A conveyor trough rests at its rear on a folded foot, and a cheek is wanted to close and brace each end of that foot. Taking the foot's lower rear corner as datum, the sole plate runs 80 mm forward, an upright plate rises from its front edge, and the trough's underside lies 165 mm up, with a 5 mm side wall standing directly above the cheek; a tank touches the trough's outer face on one side, so nothing may project beyond that face. Each cheek takes up to 5.6 kN downward, plus the push of sliding the unit into place, in a workshop wet with coolant, and 120 are required a year.

The cheek should carry the wall's load straight down, and stop the foot from folding forward or back. A flat plate in line with the wall does both and stays inside the trough's outer face.

Its lower edge matches the 80 mm sole. Toward the top it widens to 190 mm, which spreads the load along the trough and braces the upright plate from the front. At the narrow lower edge, 5,600 N / (80 x 6 mm) = 12 MPa, so strength is no concern. The 6 mm thickness gives solid fillet welds against the foot.

Plain S235 is enough. The four-cornered blank is laser-cut without holes or folds, fits either end when turned over, and is painted with the casing.

The part in build123d (millimetres):

```python
"""Foot cheek."""

from build123d import *

SLIDE_IN_H = 400
DEPTH = 235
SUPPORT_T = 6
FOOT_TOP = 190
FOOT_SOLE = 80
FOOT_H = SLIDE_IN_H - DEPTH


def outline(*corners):
    """A polygon; a third number rounds that corner."""
    with BuildSketch() as sketch:
        Polygon(*[c[:2] for c in corners], align=None)
        for x, y, radius in (c for c in corners if len(c) == 3):
            fillet(sketch.vertices().sort_by_distance((x, y, 0))[0], radius)
    return sketch.sketch


with BuildPart() as cheek:
    extrude(Plane.YZ * outline((0, 0), (0, FOOT_H), (-FOOT_TOP, FOOT_H), (-FOOT_SOLE, 0)), SUPPORT_T / 2, both=True)

result = cheek.part
```
